In a centrifuge, the liquid in a hollow wedge pushes out the two filter membranes on its flanks. This part goes round it and backs them. Heights run from the wedge's shoulder to its tip.

- **Wedge:** clear ABS, 34 mm long, from 21.0 x 10.76 to 20.4 x 6.0 mm, corners 1 mm, root fillet 0.8 mm.
- **Membranes:** 18.4 mm wide, 0.2 mm thick, from 0.8 to 33.4 mm. Windows: 14.8 mm wide, from 2.7 to 28.8 mm. Press the side borders to 0.16 mm.
- **Shoulder:** 26 mm across, weld ridges 0.8 mm wide at 11.9 mm radius: 100 degrees at each flank, 24 at each narrow side.
- **Surrounding tube:** bore 26.4 mm, 25.8 mm at 34 mm.

Each membrane pushes outward with 630 N; 460 N pulls toward the tip, where filtrate must drain. A scale on one narrow side must stay readable. Yearly: 500,000.

The two 630 N thrusts are equal and opposite, so a closed sleeve balances them. Its side walls, 34 mm long, thin to 1.5 mm at the slot's corners, past the chamfer, and see 630 / (2 x 1.5 x 34) = 6.2 MPa there, plus bending.

Behind each membrane is a plate 2.7 mm thick, braced by a web to the outer shell. Pockets on both sides of the web keep the sections thin for injection moulding. Fifteen grooves, 0.4 mm deep, drain each plate to the open tip, and plain lands beside them press the side borders.

The slot leans like the wedge, so it touches the membranes only over the last 0.6 mm of travel. A 0.8 mm chamfer clears the root fillet and takes weld flash.

Clear ABS matches the wedge for ultrasonic welding and keeps the scale visible. The ridges cover 41 mm²: 460 / 41 = 11 MPa in the weld. The outside tapers with the bore, 0.2 mm clear all round.

The part in CadQuery (millimetres):

```python
"""Support sleeve."""

from math import radians, tan
import cadquery as cq

DRAFT = 0.5
TAPER = tan(radians(DRAFT))
BODY_L = 73
BODY_D = 26
WEDGE_Z = 39
WEDGE_L = 21
WEDGE_TIP_W = 6
LEAN = 4
WEDGE_ROOT_R = 0.8
MEMBRANE_SQUEEZED = 0.16
SLEEVE_L = BODY_L - WEDGE_Z
SHELL_T, PLATE_T, WEB_T, POCKET_R, SLEEVE_EDGE_R = 1.8, 2.7, 0.9, 0.8, 0.4
GROOVES, GROOVE_PITCH, GROOVE_W, GROOVE_FLOOR, GROOVE_DEEP = 15, 1, 0.7, 0.3, 0.4
SLEEVE_PLAY, SLEEVE_SLOT_R = 0.05, 1.2  # at the wedge's two narrow faces


def drafted(length, z):
    """Half of a length that is given at the shoulder and narrows toward the tip."""
    return length / 2 + (WEDGE_Z - z) * TAPER


def flank_x(z):
    """Half the wedge's thickness: the land that a membrane is sealed to."""
    return WEDGE_TIP_W / 2 + (BODY_L - z) * tan(radians(LEAN))


def wedge(length, z0, z1, offset, radius):
    """A drafted bar with round corners, whose broad faces lean like the flanks, offset from them."""
    a, b = flank_x(z0) + offset, flank_x(z1) + offset
    part = cq.Workplane("XZ").polyline([(-a, z0), (a, z0), (b, z1), (-b, z1)]).close().extrude(length, both=True)
    a, b = drafted(length, z0), drafted(length, z1)
    sides = cq.Workplane("YZ").polyline([(-a, z0), (a, z0), (b, z1), (-b, z1)]).close().extrude(length, both=True)
    return part.intersect(sides).edges("not #Z").fillet(radius)


land, lean = flank_x(WEDGE_Z) + MEMBRANE_SQUEEZED, tan(radians(LEAN))

# Two of the four pockets, between a plate, its web and the shell; they drain toward the tip
r, draw = BODY_D / 2 - SHELL_T, SLEEVE_L * TAPER
outside_plate = (
    cq.Workplane("XZ")
    .polyline([(land + PLATE_T, 0), (BODY_D, 0), (BODY_D, SLEEVE_L), (land + PLATE_T - SLEEVE_L * lean, SLEEVE_L)])
    .close()
    .extrude(BODY_D, both=True)
)
web = (
    cq.Workplane("YZ")
    .polyline([(-WEB_T / 2 - draw, 0), (WEB_T / 2 + draw, 0), (WEB_T / 2, SLEEVE_L), (-WEB_T / 2, SLEEVE_L)])
    .close()
    .extrude(BODY_D)
)
pocket = (
    cq.Workplane(obj=cq.Solid.makeCone(r, r + draw, SLEEVE_L))
    .intersect(outside_plate)
    .cut(web)
    .edges()
    .filter(lambda edge: edge.Length() > SLEEVE_L - 1)
    .fillet(POCKET_R)
)

sleeve = (
    cq.Workplane(obj=cq.Solid.makeCone(BODY_D / 2, drafted(BODY_D, BODY_L), SLEEVE_L))
    .edges(">Z")
    .fillet(SLEEVE_EDGE_R)
)
slot = wedge(WEDGE_L + 2 * SLEEVE_PLAY, WEDGE_Z, BODY_L, MEMBRANE_SQUEEZED, SLEEVE_SLOT_R)
sleeve = sleeve.cut(slot.translate((0, 0, -WEDGE_Z)))
# The slot's lead-in passes over the membranes' edges, clears the wedge's root and takes the weld's flash
sleeve = sleeve.faces("<Z").edges().filter(lambda edge: edge.Length() < BODY_D).chamfer(WEDGE_ROOT_R)
sleeve = sleeve.cut(pocket).cut(pocket.rotate((0, 0, 0), (0, 0, 1), 180))

# Underdrain: grooves behind each window, open at the tip; plain lands beside them clamp the side seals
for side in (1, -1):
    profile = cq.Wire.makePolygon(
        [
            (-side * GROOVE_DEEP, -GROOVE_W / 2, 0),
            (0, -GROOVE_W / 2, 0),
            (side * GROOVE_DEEP, -GROOVE_FLOOR / 2, 0),
            (side * GROOVE_DEEP, GROOVE_FLOOR / 2, 0),
            (0, GROOVE_W / 2, 0),
            (-side * GROOVE_DEEP, GROOVE_W / 2, 0),
        ],
        close=True,
    )
    groove = cq.Solid.extrudeLinear(profile, [], cq.Vector(-side * lean, 0, 1) * (SLEEVE_L + 1))
    grooves = (
        cq.Workplane("XY", origin=(side * land, 0, 0))
        .rarray(1, GROOVE_PITCH, 1, GROOVES)
        .eachpoint(lambda loc: groove.moved(loc))
    )
    sleeve = sleeve.cut(grooves)

result = sleeve
```
